- Roofs the gap between a truck's nose and its forward safety scanner, so that things sliding down the front don't land on the scanner's lead.
- Datum: middle of the nose's outer face, at floor level. The nose is an upright 8 mm steel wall, curved to R892 for 290 mm to each side.
- The scanner is 102 wide and centred. It stands 58 to 163 mm ahead of the nose, with its top at 218.
- Shelter the lead, at least the rear quarter of the scanner, and 240 mm to each side.
- A plastic cover begins at height 270. The bumper's front is 179 ahead.
- Something may lean on the front edge with 300 N.
- Dry, indoors; 200 a year.

The roof has to fit the 52 mm between scanner and cover and hold 300 N at its edge. A flat plate welded to the nose does both, so I cut it by laser from 6 mm S235 and fold nothing.

The rear edge is cut to R892 and lies on the curved wall along its whole length, ready for the weld. The front edge is a concentric R992, which gives an even depth of 100 mm. That covers the lead and the first 42 mm of the scanner, and stays well behind the bumper's front. The plate is 550 wide, 275 to each side.

If a 100 mm strip carries the whole 300 N, the stress at the weld is 300 × 100 / 600 mm³ = 50 MPa. The two front corners are rounded to R50, so no sharp corner is left.

The part in build123d (millimetres):

```python
"""Canopy. Shields the nose scanner from above.

Ahead is -y; the middle of the nose's outer face lies at y = -210. z = 0 is the plate's underside, which is welded on 258 above the floor.
"""

import math
from build123d import *

HALF = 400
NOSE_Y, NOSE_R, NOSE_ANGLE, CORNER_R = -218, 900, 19.5, 130
PLATE = 8
SKIRT_END = 70
CANOPY_HALF = 275
CANOPY_OUT = 92
POST_T = 6


def cos(degrees):
    return math.cos(math.radians(degrees))


def tan(degrees):
    return math.tan(math.radians(degrees))


def plan(inset, back):
    """The drive end seen from above, inset from its outer line and ending at y = back."""
    apex = NOSE_Y + NOSE_R - (NOSE_R - inset) / cos(NOSE_ANGLE)
    half = HALF - inset
    corner = apex + half * tan(NOSE_ANGLE)
    with BuildSketch() as outline:
        Polygon((-half, back), (-half, corner), (0, apex), (half, corner), (half, back), align=None)
        fillet(outline.vertices().sort_by(Axis.Y)[1:3], CORNER_R - inset)
        fillet(outline.vertices().sort_by(Axis.Y)[0], NOSE_R - inset)
    return outline.sketch


NOSE_CENTRE = NOSE_Y + NOSE_R

with BuildPart() as canopy:
    with BuildSketch() as outline:
        with Locations((0, NOSE_CENTRE)):
            Circle(NOSE_R + CANOPY_OUT)
        with Locations((0, NOSE_Y / 2)):
            Rectangle(2 * CANOPY_HALF, HALF, align=(Align.CENTER, Align.MAX), mode=Mode.INTERSECT)
        fillet(outline.vertices().filter_by(lambda v: v.Y < NOSE_Y and abs(v.X) > 1), 50)
        add(plan(PLATE, SKIRT_END), mode=Mode.SUBTRACT)
    extrude(amount=POST_T)

result = canopy.part
```
